Two wheel-carrying rockers hang on one shaft that crosses a rover's body. Distances are from the middle of the body, the same on both sides. A hub with a 20.75 mm bore holds the shaft from 93 to 138 mm, with an M6 set screw at 100 mm; both screws come from the same direction. Each rocker rides on a sleeve with a 20 mm bore that lies between 144 and 232.3 mm and slides on from the end. An M4 set screw in the sleeve's collar, at 147.7 mm, fixes it to the shaft. A washer, 10 mm thick with a 12.5 bore, and an M12 locknut 14.4 high keep it there. The washer should seat on the shaft, level with the sleeve's end. The rocker swings on its sleeve, not on the shaft. Worst bending is 153 N m just outside a hub. Dust, no lubrication. One a year.

Bending settles the material. At the step outside the hub the shaft is 19.94 mm thick, with a section modulus of 778 mm³, so 153 N m gives about 200 MPa. Quenched and tempered 42CrMo4 bar bears that with room for the notch, and it is turned as bought, without heat treatment afterwards.

The middle stays at 20.64 mm out to 141 mm each way, a close fit in the 20.75 hubs. From there it steps down to 19.94, so that a sleeve slides on with 0.06 mm of play and never drags over the hub seats. At 232.26 mm a shoulder stops the washer, and M12 runs on to 268.

The set screws would raise burrs on a round surface and jam the shaft in its hubs. Two flats, 14 mm long and 0.8 deep at 100.2 mm, keep such marks below the surface.

The sleeves' M4 screws bear at 147.7 mm. On the plain 19.94 journal a burr higher than the 0.06 mm of play would jam the sleeve when it is drawn off, so a groove 6 mm wide and 0.3 deep takes their marks there on each side. The 19.34 mm left has a section modulus of 710 mm³, so 153 N m gives about 215 MPa, which the bar still bears.

CAD program (build123d, mm):

```python
"""Pivot shaft."""

from build123d import *

SHEET = 2.66
PLATE = 4.76
LEAD_IN, THREAD_LEAD = 0.5, 1.2  # chamfers on ends and mouths, and on M12 threads
ROCKER_Y = 192  # middle of the body to middle of a rocker
BODY_W = 280
RAIL = 20
IN_Y = BODY_W / 2 - RAIL
SHAFT_D, JOURNAL_D, JOURNAL_Y, SHAFT_END = 20.637, 19.94, 141, 268
SHAFT_FLAT, FLAT_L = 9.5, 14
GROOVE_D, GROOVE_L = 19.34, 6
HUB_T = 8
HUB_BOSS_L = 14
COLLAR_T = 8
HUB_SCREW_Z = -HUB_T - HUB_BOSS_L / 2
CHEEK_Y = 37.2
END_FLOAT = 0.4
SHOULDER_Y = ROCKER_Y + CHEEK_Y + SHEET + END_FLOAT
FLAT_Y = IN_Y - PLATE + HUB_SCREW_Z
GROOVE_Y = 2 * ROCKER_Y - SHOULDER_Y - COLLAR_T / 2  # middle of a sleeve's collar

with BuildPart() as shaft:
    Cylinder(SHAFT_D / 2, 2 * JOURNAL_Y)
    Cylinder(JOURNAL_D / 2, 2 * SHOULDER_Y)
    chamfer(shaft.edges().group_by(Axis.Z)[0] + shaft.edges().group_by(Axis.Z)[-1], LEAD_IN)
    Cylinder(12 / 2, 2 * SHAFT_END)  # M12
    chamfer(shaft.edges().group_by(Axis.Z)[0] + shaft.edges().group_by(Axis.Z)[-1], THREAD_LEAD)
    with Locations((SHAFT_FLAT, 0, -FLAT_Y), (SHAFT_FLAT, 0, FLAT_Y)):
        Box(5, SHAFT_D, FLAT_L, align=(Align.MIN, Align.CENTER, Align.CENTER), mode=Mode.SUBTRACT)  # for the set screws
    with BuildSketch(Plane.XY.offset(-GROOVE_Y - GROOVE_L / 2), Plane.XY.offset(GROOVE_Y - GROOVE_L / 2)):
        Circle(SHAFT_D / 2)
        Circle(GROOVE_D / 2, mode=Mode.SUBTRACT)
    extrude(amount=GROOVE_L, mode=Mode.SUBTRACT)  # for the sleeves' set screws

result = shaft.part
```
